- The turning core of a head that swivels on a fixed 25 mm column and holds a spring balancer behind it.
- Datum: underside of the lower bearing. Two bearings, 25 x 37 x 7, undersides at 0 and +159.5 mm. The lower one carries the weight.
- The column ends at +167.5 mm. A top washer is screwed onto it, with a flange 28.5 mm across and 3 mm thick that keeps the head from lifting off. A cap with a 36.9 mm spigot, 5 mm long, must close the tube above the upper bearing.
- Outside: a sheet hood with a nose of 20 mm inner radius, and a roof from +170.5 to +173.5 mm that the tube must pass through.
- Welded to its back: two 3 mm ribs, undersides at +27.5 and +112.5 mm, and an eye from +135.5 to +149.5 mm.
- Load: 185 N down, 10 Nm of tilt; a snatch on the eye if the balancer falls.
- 300 a year, indoors.

Ribs and eye are welded on, so it is a steel tube. Its 40 mm outside fits the hood's nose. The bore is 34 mm, which leaves a 3 mm wall to weld to, and shoulders 1.5 mm high for the bearings.

The lower seat is 7 mm deep, so its bearing ends flush and the tube's shoulder rests on the outer ring. The upper seat is 17 mm deep: 7 mm for the bearing, and 10 mm above it for the column's end (1 mm), the top washer's flange (3 mm), a gap of 1 mm and the cap's spigot (5 mm). The tube is 176.5 mm long and stands 3 mm above the roof.

Tilt loads each bearing with only 10 / 0.16 = 63 N. Heat is the bigger concern, because both 36.98 mm seats are finished before welding and have a wall of 1.5 mm. The nearest rib is 20.5 mm from the lower seat. The eye ends 10 mm below the upper one, so that seat is worth gauging after welding.

The tube is powder-coated with the seats masked.

The part in CadQuery (millimetres):

```python
"""Head tube."""

import cadquery as cq

LEAD_IN = 0.5
EDGE = 0.5
BEARING_PRESS = 0.02  # N7 seats
SOCKET_FLOOR = 7
COLUMN_D, COLUMN_L = 25, 1013
COLUMN_TOP = SOCKET_FLOOR + COLUMN_L
COLUMN_CORD = 6
STOP_FLANGE = 1.5
SLEEVE_TOP = 829
HEAD_BEARING = (COLUMN_D, 37, 7)
HEAD_SEAT_D = HEAD_BEARING[1] - BEARING_PRESS
SUPPORT_H = 16
SUPPORT_Z = SLEEVE_TOP + STOP_FLANGE + COLUMN_CORD
HEAD_TUBE_D, HEAD_TUBE_BORE, HEAD_TUBE_TOP = 40, 34, 1029
HEAD_TUBE_Z = SUPPORT_Z + SUPPORT_H
HEAD_TUBE_L = HEAD_TUBE_TOP - HEAD_TUBE_Z
HEAD_FLOAT = 1  # between the upper inner ring and the top washer
UPPER_BEARING_Z = COLUMN_TOP - HEAD_FLOAT - HEAD_BEARING[2]
UPPER_SEAT_DEPTH = HEAD_TUBE_TOP - UPPER_BEARING_Z


def seated_tube(d, bore, length, seat_d, lower_depth, upper_depth):
    """A tube with a shouldered seat in each end."""
    points = [
        (bore / 2, lower_depth),
        (seat_d / 2, lower_depth),
        (seat_d / 2, LEAD_IN),
        (seat_d / 2 + LEAD_IN, 0),
        (d / 2 - EDGE, 0),
        (d / 2, EDGE),
        (d / 2, length - EDGE),
        (d / 2 - EDGE, length),
        (seat_d / 2 + LEAD_IN, length),
        (seat_d / 2, length - LEAD_IN),
        (seat_d / 2, length - upper_depth),
        (bore / 2, length - upper_depth),
    ]
    return cq.Workplane("XZ").polyline(points).close().revolve(360, (0, 0, 0), (0, 1, 0))


result = seated_tube(HEAD_TUBE_D, HEAD_TUBE_BORE, HEAD_TUBE_L, HEAD_SEAT_D, HEAD_BEARING[2], UPPER_SEAT_DEPTH)
```
